We need the metal layer under an insulating ceramic plate, so that the plate can be soldered to a copper base. The ceramic is alumina, 52 x 14.4 x 0.63 mm; measure from its centre. Its upper face carries 0.3 mm copper areas that together fill a rectangle of 12 x 49.6 mm about that centre, apart from 1 mm gaps.

Two heat sources of 67 W, each 9 mm square, sit above at 10.5 mm either side of the centre lengthwise and 1.4 mm off the long axis, one to each side. Your part must lie under all of both.

The upper copper is live and yours is earthed, tested at 3000 V AC. Keep at least 2.5 mm of surface between them round the ceramic's edge, which will be under gel. The ceramic must come out of the brazing furnace flat. Yearly need: 100,000.

Flatness settles most of this. Copper shrinks far more than alumina after brazing, so a layer on one face only would bend the plate. I match the upper side: 0.3 mm thick, 12 x 49.6 mm, the same outer rectangle. Only the 1 mm gaps above are left unbalanced.

That leaves 1.2 mm of bare ceramic all round. The surface path from live copper to this foil is 1.2 + 0.63 + 1.2 = 3.0 mm, above the 2.5 asked. The heat sources reach 5.9 mm from the long axis and the foil 6.0, so both are fully covered.

The material is oxygen-free copper, which suits a brazing furnace, blanked from foil with 0.5 mm corner radii. It stays bare for the braze.

The part in build123d (millimetres):

```python
"""Backing foil."""

from build123d import *

CERAMIC_L = 52
CERAMIC_W = 14.4
FOIL_T = 0.3
MARGIN = 1.2
TRACK_R = 0.5
FOIL_X, FOIL_Y = CERAMIC_W / 2 - MARGIN, CERAMIC_L / 2 - MARGIN


def corners(x0, y0, x1, y1, r):
    return [(x0, y0, r), (x1, y0, r), (x1, y1, r), (x0, y1, r)]


BACKING_FOIL = corners(-FOIL_X, -FOIL_Y, FOIL_X, FOIL_Y, TRACK_R)
outline = BACKING_FOIL
thickness = FOIL_T

with BuildPart() as piece:
    with BuildSketch() as shape:
        Polygon(*[(x, y) for x, y, _ in outline], align=None)
        for x, y, r in outline:
            if r:
                fillet(shape.vertices().sort_by_distance((x, y, 0))[0], r)
    extrude(amount=thickness)

result = piece.part
```
